- What it does: covers the sensor bay in a transport robot's front and hides the camera's mounting, without getting in the camera's view.
- Bed: a flat plastic sill, sloping 43 degrees from level and 26 mm deep along the slope. It is 144 mm wide at the foot and widens upward.
- Behind the sill: an opening 68 mm wide and 13 high, of which as little as possible should show.
- Depth camera: two 8 mm lenses, 18 mm apart, about the middle of the sill, but 0.5 lower and 8.5 behind it, looking straight ahead. It watches the floor before the robot. It sends out its own light, so a reflecting surface across its view would disturb it.
- No load but cleaning cloths and the odd knock; indoors.
- 500 a year, glossy and dark.

A sloping pane in front of a camera with its own light would throw part of that light back. So the pane is open where the camera looks: an eye 36 mm wide, from 8 above the middle right down through the pane's lower edge. The lenses span 26, which leaves 5 at each side. On the slope the 8 mm rise 5.5, which leaves 2 above the lenses in a level view.

The eye has no lower edge, since the lenses sit low. An edge 8 below the middle would, with the pane's thickness, cover their lowest 0.1 mm. From a lens's middle it would cut the view at 14 degrees below level, where the sill's opening allows 23. Without it, only that opening bounds the view down to the floor. The 5 at each side clear only a straight view, so before the pane is cut, the width must still be checked against the camera's angle of view.

The rest is dark acrylic, glossy as bought, which covers the larger opening behind. At 500 a year a flat pane is laser-cut from sheet without any tool.

It is 1.5 mm thick, since the sill backs most of it. Above the eye only a strip 3.1 high joins the two halves. It can snap in the hand, so the pane is held on both sides of the eye until it is glued to the sill. The outline is 144 wide at the foot and 166 at the top, following the bay. It measures 23 along the slope, so it stays inside the sill's 26. Its corners, and the eye's, have a radius of 2.

The part in CadQuery (millimetres):

```python
"""Window, lying flat: the origin is the middle of the sill, +Y points up the slope and +Z away from the sill."""

import math
import cadquery as cq

NOTCH_LOW = 72
FASCIA_X = 331
SILL_LOW, SILL_HIGH = (350, 67), (FASCIA_X, 85)  # x and z of the sloping sill's edges
PANE_T = 1.5
PANE_EYE = (36, 8)  # width, and height of its top edge above the sill's middle, along the slope


def mirrored(half):
    """A symmetric outline from its right half."""
    return [*half, *[(-u, v) for u, v in reversed(half)]]


SILL_RUN, SILL_RISE = SILL_LOW[0] - SILL_HIGH[0], SILL_HIGH[1] - SILL_LOW[1]
SILL_W = math.hypot(SILL_RUN, SILL_RISE)

window = (
    cq.Workplane("XY")
    .polyline(mirrored([(NOTCH_LOW, 1 - SILL_W / 2), (NOTCH_LOW + 11, SILL_W / 2 - 2)]))
    .close()
    .extrude(PANE_T)
)
# the depth camera's eye runs out through the lower edge, which would cut the view of the floor
eye = cq.Workplane("XY").center(0, PANE_EYE[1] - SILL_W / 2).rect(PANE_EYE[0], SILL_W).extrude(PANE_T)
window = window.cut(eye).edges("|Z").fillet(2)

result = window
```
